- Member of the light frame that carries a carrier's top covers.
- It runs lengthways between two cross rails of 25 mm square steel tube, whose facing sides are 605 mm apart. Tops are level.
- Beyond each cross rail, in the same line, an arm carries the end of the frame.
- Load: an 80 kg person on one corner of that end, 230 mm from this member's end, which it must hold as a bending moment of 180 N m.
- The covers lie 1 mm above the rails and aren't fixed here. The front and the rear cover meet over the middle of this member, with a gap of 1 mm.
- The frame is permanently joined, then painted and baked.
- Two in each carrier, 600 a year.

The bending moment arrives at the end through the cross rail, so the member should match the rail's height and pass the force on at top and bottom. Square tube of 25 × 25 × 2 in S235 does that: with its rounded corners it has 1,230 mm³, and 180 N m makes 147 MPa, against a yield of 235.

It is sawn square to 605 mm and butts between the cross rails, where its whole outline can be welded. The square ends need no notching, but their top and bottom walls face the rails' 3 mm corner radii, across a gap that opens to 3 mm. These grooves are filled with weld, which is ground flush on top to clear the covers.

Those welds close both ends. A 3.5 mm hole in the middle of the bottom wall lets the air out during welding and baking. In the top wall it would lie right under the gap between the covers, where a spill could run in and not out again. Only this hole tells the tube's top from its bottom, so the welder must see that the member goes in with the hole underneath. It is at mid-length, away from the welds. No other holes are needed, since the covers are screwed down elsewhere.

The part in build123d (millimetres):

```python
"""Stringer."""

from build123d import *

TUBE, TUBE_T, TUBE_R = 25, 2, 3  # deck frame
CROSS_RAIL_X = 315
STRINGER_L = 2 * CROSS_RAIL_X - TUBE
HIGH = (Align.CENTER, Align.CENTER, Align.MAX)
CUT = Mode.SUBTRACT


def bores(points, d, z, depth):
    """Holes down from the height z in the part that is open."""
    with Locations(*[(x, y, z) for x, y in points]):
        Cylinder(d / 2, depth, align=HIGH, mode=CUT)


def tube_section(plane):
    with BuildSketch(plane) as section:
        RectangleRounded(TUBE, TUBE, TUBE_R)
        RectangleRounded(TUBE - 2 * TUBE_T, TUBE - 2 * TUBE_T, TUBE_R - TUBE_T, mode=CUT)
    return section.sketch


with BuildPart() as part:
    extrude(tube_section(Plane.YZ), amount=STRINGER_L / 2, both=True)
    bores([(0, 0)], 3.5, TUBE_T - TUBE / 2, TUBE_T)  # vent, underneath: the covers' gap lies over the top wall

result = part.part
```
